Each corner of our climbing toy needs a wheel that can run true or off-centre by 6 or 12 mm, as the child chooses. Changing it must take no tool, and the child must be able to see which way the wheel is thrown.

Measured from the vehicle's centre plane, the 3 mm hexagon steel axle ends at 49.0 mm. A hub on the same axle ends at 40.1 mm, and nothing limits the wheel outward until 62 mm. The tyre is a separate elastomer ring, 3.5 mm wide and centred at 47.2 mm. Its free bore is 47.3 mm, it wants about 3 % stretch, and it is 56 mm across when fitted.

A stall can send 0.52 N m through one wheel. The vehicle weighs up to 200 g and falls off steps indoors. Plan for 80,000 wheels a year.

Three hexagon sockets in a row, 6 mm apart, give the three throws. Each is blind and 8.7 mm deep, from 40.3 mm out to the axle's end. It measures 3.04 mm across flats, and the flats carry the torque. Three short ribs, 2.91 mm across, grip the bar so that no clip is needed. A raised arrow on the outer face points to the high side.

The rim is 48.8 mm across, which stretches the tyre by 3 %. Tabs 1 mm thick keep the tyre on, with 3.6 mm between them for its 3.5 mm width. They alternate from edge to edge, so the mould's parting face can step round the rim and needs no side core. At 80,000 a year that keeps the tool simple and quick.

The wheel is moulded in ABS with a 2.2 mm disc. Six windows save material, and six ribs on the inner side brace the sockets against the disc. The sockets are the most stressed place in a stall and need a test.

CAD program (CadQuery, mm):

```python
"""Corner wheel. Outer face at z = 0; the three sockets lie along -x, and the arrow points to +x."""

import math
import cadquery as cq

DRAFT = 1.0  # usual draft, degrees
LEAST_DRAFT = 0.6  # on the sockets' faces, which bear
SLOPE, LEAST_SLOPE = math.tan(math.radians(DRAFT)), math.tan(math.radians(LEAST_DRAFT))
LEAD_IN = 0.3
BLEND = 0.4


def polar(radius, angle):
    return radius * math.cos(math.radians(angle)), radius * math.sin(math.radians(angle))


HEX = 3.0
HEX_SOCKET = 3.04
BLIND_LAND = 3  # the straight length of a blind socket
HEX_GRIP, GRIP_RIBS, GRIP_R, GRIP_L = 2.91, 3, 0.4, 3  # between the ribs in a socket, within 0.03; their number, radius and length: a push of 35 to 80 N
END_AXLE_L = 98
WINDOW_R = 0.8
CORNER_Y = 47.2
RIM_R, RIM_IN_R, RIM_W, RIM_ROUND, DISC_T, SPOKES = 24.4, 22.7, 5.6, 0.6, 2.2, 6
TAB_R, TAB_T, OUTER_TAB, INNER_TAB = 25.5, 1.0, 13, 35  # tabs alternate from side to side; their spans in degrees
WINDOW_FROM, WINDOW_TO, WINDOW_ROOT, WINDOW_TIP, WINDOW_TAPER = 12.2, 21.2, 2.6, 6.6, 12
THROW_STEP, SOCKETS, SOCKET_D, SOCKET_END = 6, 3, 6.3, 40.3
WHEEL_FACE = CORNER_Y + RIM_W / 2
WHEEL_RIB_T, WHEEL_RIB_H, POST_AT, POST_D, POST_H, PIP_D = 1.3, 5, 20.6, 2.2, 1.2, 1.0
CROWN_R, CROWN_T, CROWN_H = 4.5, 1.2, 2.8
FIN_FROM, FIN_R, FIN_T, FIN_H, FIN_TOP, FIN_BULGE = 1, 7.8, 1.3, 5.5, 2.2, 0.7
BEAD_R, BEAD_T, BEAD_H, BEAD_SPAN = 7.3, 1.0, 0.7, 66
MARK_FROM, MARK_TO, MARK_W, MARK_H = 11.5, 19.3, 4.6, 0.5  # the arrow points to the high side


def sector(inner, outer, start, end, z, height):
    """A piece of a ring from z, up or down by the height."""
    middle = (start + end) / 2
    return (
        cq.Workplane("XY", origin=(0, 0, z))
        .moveTo(*polar(inner, start))
        .threePointArc(polar(inner, middle), polar(inner, end))
        .lineTo(*polar(outer, end))
        .threePointArc(polar(outer, middle), polar(outer, start))
        .close()
        .extrude(height)
    )


def slab(thickness, foot, tip, thin):
    """A slab along x, thinner at its tip by thin on each side."""
    root, end = thickness / 2, thickness / 2 - thin
    return (
        cq.Workplane("YZ")
        .polyline([(root, foot), (end, tip), (-end, tip), (-root, foot)])
        .close()
        .extrude(RIM_R, both=True)
    )


def post(d, height, x, z):
    """A drafted round boss from z down, d across at its free end."""
    return cq.Workplane(obj=cq.Solid.makeCone(d / 2 + SLOPE * height, d / 2, height, cq.Vector(x, 0, z), cq.Vector(0, 0, -1)))


def hex_socket(depth):
    """The core of a shaft's blind socket from z = 0 up; its open end has draft and a lead-in.
    The flats carry the torque. Short ribs on every other flat hold it on: the hub's wall springs out over them, so it grips again when it is refitted."""
    entry = depth - BLIND_LAND
    mouth = HEX_SOCKET / math.sqrt(3) + LEAD_IN
    corners = 2 * HEX_SOCKET / math.sqrt(3)  # across the corners
    mouth_corners = 2 * (HEX_SOCKET + 2 * LEAST_SLOPE * entry) / math.sqrt(3)
    core = (
        cq.Workplane("XY")
        .polygon(6, mouth_corners)
        .workplane(offset=entry)
        .polygon(6, corners)
        .workplane(offset=BLIND_LAND)
        .polygon(6, corners)
        .loft(ruled=True)
    )
    grips = (
        cq.Workplane("XY", origin=(0, 0, depth - GRIP_L))
        .polarArray(HEX_GRIP / 2 + GRIP_R, 30, 360, GRIP_RIBS)
        .circle(GRIP_R)
        .extrude(GRIP_L)
    )
    # the ribs run on to the mouth at the bar's own size, so that a wheel cannot rock
    guides = (
        cq.Workplane("XY")
        .polarArray(HEX / 2 + GRIP_R, 30, 360, GRIP_RIBS)
        .circle(GRIP_R)
        .extrude(depth - GRIP_L)
    )
    lead_in = cq.Workplane(obj=cq.Solid.makeCone(mouth, mouth - 2 * LEAD_IN - 0.1, 2 * LEAD_IN + 0.1))
    return core.cut(grips).cut(guides).union(lead_in)


def turned(part, angle):
    return part.rotate((0, 0, 0), (0, 0, 1), angle)


crown, socket_h = SLOPE * RIM_W / 2, WHEEL_FACE - SOCKET_END

tip = math.sqrt(WINDOW_TO**2 - WINDOW_TIP**2)
opening = (
    cq.Workplane("XY", origin=(0, 0, -DISC_T))
    .moveTo(tip, WINDOW_TIP)
    .lineTo(WINDOW_FROM, WINDOW_ROOT)
    .lineTo(WINDOW_FROM, -WINDOW_ROOT)
    .lineTo(tip, -WINDOW_TIP)
    .threePointArc((WINDOW_TO, 0), (tip, WINDOW_TIP))
    .close()
    .val()
)
opening = opening.fillet2D(WINDOW_R, opening.Vertices())
wide = opening.offset2D(DISC_T * math.tan(math.radians(WINDOW_TAPER)), "intersection")[0]
window = cq.Workplane(obj=cq.Solid.makeLoft([opening, wide.translate(cq.Vector(0, 0, DISC_T))], True))

foot, tip = -DISC_T + 0.5, -DISC_T - WHEEL_RIB_H
rib = (
    cq.Workplane("XZ")
    .polyline([(0, foot), (POST_AT, foot), (POST_AT, -DISC_T - 0.4), (SOCKET_D / 2, tip), (0, tip)])
    .close()
    .extrude(WHEEL_RIB_T, both=True)
    .intersect(slab(WHEEL_RIB_T, foot, tip, SLOPE * WHEEL_RIB_H))
    .union(post(POST_D, POST_H + 0.5, POST_AT, foot))
)

fin = (
    cq.Workplane("XZ")
    .moveTo(FIN_TOP, FIN_H)
    .sagittaArc((FIN_R, 0.5), FIN_BULGE)
    .lineTo(FIN_R + 0.1, -0.5)
    .lineTo(FIN_FROM, -0.5)
    .lineTo(FIN_FROM + SLOPE * FIN_H, FIN_H)
    .close()
    .extrude(FIN_T, both=True)
    .intersect(slab(FIN_T, -0.5, FIN_H, SLOPE * FIN_H))
)

# disc and rim
wheel = (
    cq.Workplane("XZ")
    .polyline([(0, 0), (RIM_R - crown, 0), (RIM_R, -RIM_W / 2), (RIM_R - crown, -RIM_W), (RIM_IN_R + 0.2, -RIM_W), (RIM_IN_R, -DISC_T), (0, -DISC_T)])
    .close()
    .revolve(360, (0, 0), (0, 1))
)
wheel = wheel.edges("%CIRCLE").edges(">>Z[-2]").fillet(BLEND)
wheel = wheel.edges("%CIRCLE").edges(">>Z").fillet(RIM_ROUND)
for k in range(SPOKES):
    spoke, gap = k * 360 / SPOKES, (k + 0.5) * 360 / SPOKES
    wheel = wheel.cut(turned(window, gap))
    wheel = wheel.union(sector(RIM_R - 2 * RIM_ROUND, TAB_R, spoke - OUTER_TAB / 2, spoke + OUTER_TAB / 2, 0, -TAB_T))
    wheel = wheel.union(sector(RIM_R - 0.5, TAB_R, gap - INNER_TAB / 2, gap + INNER_TAB / 2, -RIM_W, TAB_T))
    for middle, span, way in ((spoke, OUTER_TAB, 1), (gap, INNER_TAB, -1)):  # behind each tab the rim runs straight to its crown
        wheel = wheel.union(sector(RIM_R - 0.5, RIM_R, middle - span / 2, middle + span / 2, -RIM_W / 2, way * (RIM_W / 2 - TAB_T)))

# inner side: ribs and sockets
for k in range(SPOKES):
    wheel = wheel.union(turned(rib, k * 360 / SPOKES))
for k in range(SOCKETS):
    wheel = wheel.union(post(SOCKET_D, socket_h - DISC_T / 2, -k * THROW_STEP, -DISC_T / 2))
socket = hex_socket(END_AXLE_L / 2 - SOCKET_END)
for k in range(SOCKETS):
    wheel = wheel.cut(socket.translate((-k * THROW_STEP, 0, -socket_h)))

# outer side: crown, three fins, three beads, arrow, pips
wheel = wheel.union(
    cq.Workplane("XZ")
    .polyline([(CROWN_R - CROWN_T, 0), (CROWN_R, 0), (CROWN_R - 0.1, CROWN_H), (CROWN_R - CROWN_T + 0.1, CROWN_H)])
    .close()
    .revolve(360, (0, 0), (0, 1))
)
for a in (0, 120, 240):
    wheel = wheel.union(turned(fin, a))
for a in (60, 180, 300):
    wheel = wheel.union(sector(BEAD_R - BEAD_T, BEAD_R, a - BEAD_SPAN / 2, a + BEAD_SPAN / 2, 0, BEAD_H))
wheel = wheel.union(
    cq.Workplane("XY")
    .polyline([(MARK_FROM, MARK_W / 2), (MARK_FROM, -MARK_W / 2), (MARK_TO, -0.3), (MARK_TO, 0.3)])
    .close()
    .extrude(MARK_H)
)
wheel = wheel.cut(cq.Workplane("XY").polarArray(POST_AT, 0, 360, SPOKES).circle(PIP_D / 2).extrude(-PIP_D / 2))

result = wheel
```
